Needed: 5,000 a year of the rear flange that closes the turning carrier of a robot joint reducer and holds the rear ends of three cranks. Depths run from its front face, which lies on the carrier's three pillars.

- Pillars at 60°, 180°, 300°: radii 30 to 63, 45° wide, corners 10. Each has two M12 threads at radius 53, 11° either side of its middle, for screws M12 × 30 with heads 18 × 12, and a 10 mm dowel standing out 11 mm, at radius 38 (60°) or 39.
- Cranks at radius 47.5; 0°, 120°, 240°. Bearing cups 42 × 12, backs at depth 16.8, pushed rearward, with shims of 0.5 to 1.4 mm behind. Rollers sweep 47 mm, down to depth 0.5.
- Main bearing 155 × 18 from about depth 0, backed by a 1.2 mm spacer, 171 mm outside.
- A 40 mm shaft turns in the centre.
- Fixed parts begin at 188 mm diameter.
- Grease must reach the discs in front.
- Torque 2,695 N m in an emergency stop.

Cranks and main bearing must run true to the carrier, so this flange is dowelled to it before its bores and seat are ground. Tempered 42CrMo4 stands the pressure under the screw heads. The forged blank is turned and bored first.

At the rear, three pockets follow the pillars' outline, grown by 0.5 mm. Each takes two screw heads and gives access to a dowel for pulling. They are 13 mm deep, so the heads lie 1 mm below the face. The floor of 10.8 mm leaves about 19 mm of screw in the pillar.

The shoulder for the spacer is 19.2 mm from the front, on a 172 mm rim that clears the fixed parts by 8 mm all round. Each crank bore goes right through, with a circlip groove behind the shim, so cups and shims go in from the rear after the flange is bolted on.

The 43 mm centre clears the shaft by 1.5 mm. Six 6.6 mm holes let grease through.

The part in OpenSCAD (millimetres):

```openscad
/* Hold flange. Its front face lies at z = -68.2, and depths run from there toward -z, to the rear face at z = -92. */

$fn = 180;

CRANKS = 3;
CRANK_R = 47.5;
DISC_W = 12;
PIN_L = 2 * DISC_W;
CLAMP_HOLE_D = 6.6;  // grease and clamping holes in discs and hold flange
CLAMP_HOLE_R = 67;
CLAMP_HOLE_ANGLE = 28;
END_PLAY = 0.2;  // of the discs between carrier and hold flange, and of the pins between the main bearings' outer rings
STAND_BACK = 0.5;  // inner rings and crank washers keep clear of discs and pins, whatever spacer and shims are fitted
RING_Z = -44;
RING_W = PIN_L + END_PLAY;
RING_REAR_Z = RING_Z - RING_W;
MAIN_BORE = 155;
MAIN_W = 18;
SPACER_T = 1.2;
TAPER_OD = 42;
TAPER_T = 15;
MAIN_SEAT_D = MAIN_BORE + 0.02;
CUP_SEAT_D = TAPER_OD - 0.03;
WASHER_T = 1.3;
SHIM_T = 1;
CAGE_ROOM_D = 48;  // round each crank in carrier and hold flange, for the orbiting roller set
CAGE_ROOM = 1;
ECCENTRIC_REAR_Z = RING_REAR_Z - STAND_BACK;
REAR_CUP_Z = ECCENTRIC_REAR_Z - WASHER_T - TAPER_T;
BORE_CLIP_T = 1.75;
BORE_CLIP_GROOVE_D = 44.5;
BORE_CLIP_SLOT = 1.85;
REAR_GROOVE_Z = REAR_CUP_Z - SHIM_T - BORE_CLIP_T + BORE_CLIP_SLOT;
CENTRE_BORE_D = 43;
PILLAR_END_Z = RING_REAR_Z;
PILLAR_INNER_R = 30;  // they leave the discs a rim 12.5 deep
PILLAR_OUTER_R = 63;
PILLAR_SPAN = 45;
PILLAR_CORNER = 10;
CRANK_ANGLES = [for (k = [0 : CRANKS - 1]) k * 360 / CRANKS];
PILLAR_ANGLES = [for (angle = CRANK_ANGLES) angle + 180 / CRANKS];
HOLD_D = 172;
HOLD_REAR_Z = -92;
HOLD_SHOULDER_Z = RING_REAR_Z - MAIN_W - SPACER_T;
SCREW_R = 53;
SCREW_ANGLE = 11;
SCREW_HOLE_D = 13.5;
SCREW_SEAT_Z = HOLD_REAR_Z + 13;
SCREW_POCKET_ROOM = 0.5;  // heads and dowel lie in a pocket of the pillar's outline, grown by this
DOWEL_D = 10;
DOWEL_RADII = [38, 39, 39];  // one stands off the circle, so that the pair closes only as it was ground
EDGE = 0.5;  // chamfer on edges and mouths
LEAD = 1;  // length of the lead-in of seats
RELIEF_W = 1.2;  // the wheel's run-out at ground shoulders
RELIEF_DEPTH = 0.3;
RELIEF_R = 0.5;
eps = 0.01;

function polar(radius, angle) = [radius * cos(angle), radius * sin(angle)];

// Corners of the undercut where a seat meets its shoulder at z, from the seat on.
function relief(radius, z) = [
    [radius, z + RELIEF_W],
    [radius - RELIEF_DEPTH, z + RELIEF_W / 2],
    for (a = [180 : 15 : 270])
        [radius - RELIEF_DEPTH + RELIEF_R, z + RELIEF_R] + polar(RELIEF_R, a)
];

// The three pillars, each a ring sector with round corners, grown all round by room.
module pillar_outline(room = 0) {
    for (angle = PILLAR_ANGLES)
        rotate(angle)
            offset(r = PILLAR_CORNER + room)
                offset(delta = -PILLAR_CORNER)
                    intersection() {
                        difference() {
                            circle(PILLAR_OUTER_R);
                            circle(PILLAR_INNER_R);
                        }
                        polygon([
                            [0, 0],
                            polar(2 * PILLAR_OUTER_R, -PILLAR_SPAN / 2),
                            polar(2 * PILLAR_OUTER_R, PILLAR_SPAN / 2)
                        ]);
                    }
}

HOLD_OUTSIDE = concat(
    [[MAIN_SEAT_D / 2 - EDGE, PILLAR_END_Z], [MAIN_SEAT_D / 2, PILLAR_END_Z - LEAD]],
    relief(MAIN_SEAT_D / 2, HOLD_SHOULDER_Z),
    [[HOLD_D / 2 - EDGE, HOLD_SHOULDER_Z], [HOLD_D / 2, HOLD_SHOULDER_Z - EDGE],
     [HOLD_D / 2, HOLD_REAR_Z + EDGE], [HOLD_D / 2 - EDGE, HOLD_REAR_Z]]);
HOLD_INSIDE = [
    [CENTRE_BORE_D / 2 + EDGE, HOLD_REAR_Z], [CENTRE_BORE_D / 2, HOLD_REAR_Z + EDGE],
    [CENTRE_BORE_D / 2, PILLAR_END_Z - EDGE], [CENTRE_BORE_D / 2 + EDGE, PILLAR_END_Z]];

// A seat for a taper bearing's cup, with lead-ins and the groove for its circlip.
module crank_bore(top, bottom, groove_top) {
    r = CUP_SEAT_D / 2;
    groove_r = BORE_CLIP_GROOVE_D / 2;
    groove_bottom = groove_top - BORE_CLIP_SLOT;
    rotate_extrude()
        polygon([
            [0, top + eps], [r + EDGE, top + eps], [r + EDGE, top], [r, top - EDGE],
            [r, groove_top], [groove_r, groove_top], [groove_r, groove_bottom], [r, groove_bottom],
            [r, bottom + EDGE], [r + EDGE, bottom], [r + EDGE, bottom - eps], [0, bottom - eps]
        ]);
}

// A hole from the screws' seat to the front face, chamfered at the seat.
module dowel_hole() {
    translate([0, 0, SCREW_SEAT_Z - eps]) {
        cylinder(d = DOWEL_D, h = PILLAR_END_Z - SCREW_SEAT_Z + 2 * eps);
        cylinder(r1 = DOWEL_D / 2 + EDGE + eps, r2 = DOWEL_D / 2, h = EDGE + eps);
    }
}

difference() {
    rotate_extrude()
        polygon(concat(HOLD_OUTSIDE, HOLD_INSIDE));

    for (angle = CRANK_ANGLES)
        rotate(angle)
            translate([CRANK_R, 0, 0]) {
                crank_bore(PILLAR_END_Z - CAGE_ROOM, HOLD_REAR_Z, REAR_GROOVE_Z);
                translate([0, 0, PILLAR_END_Z - CAGE_ROOM])
                    cylinder(d = CAGE_ROOM_D, h = CAGE_ROOM + eps);
            }

    translate([0, 0, HOLD_REAR_Z - eps])
        linear_extrude(SCREW_SEAT_Z - HOLD_REAR_Z + eps)
            pillar_outline(SCREW_POCKET_ROOM);

    for (angle = PILLAR_ANGLES, side = [-1, 1])
        rotate(angle + side * SCREW_ANGLE)
            translate([SCREW_R, 0, SCREW_SEAT_Z - eps])
                cylinder(d = SCREW_HOLE_D, h = PILLAR_END_Z - SCREW_SEAT_Z + 2 * eps);

    for (k = [0 : CRANKS - 1])
        rotate(PILLAR_ANGLES[k])
            translate([DOWEL_RADII[k], 0, 0])
                dowel_hole();

    for (angle = CRANK_ANGLES, side = [-1, 1])
        rotate(angle + side * CLAMP_HOLE_ANGLE)
            translate([CLAMP_HOLE_R, 0, HOLD_REAR_Z - eps])
                cylinder(d = CLAMP_HOLE_D, h = PILLAR_END_Z - HOLD_REAR_Z + 2 * eps);
}
```
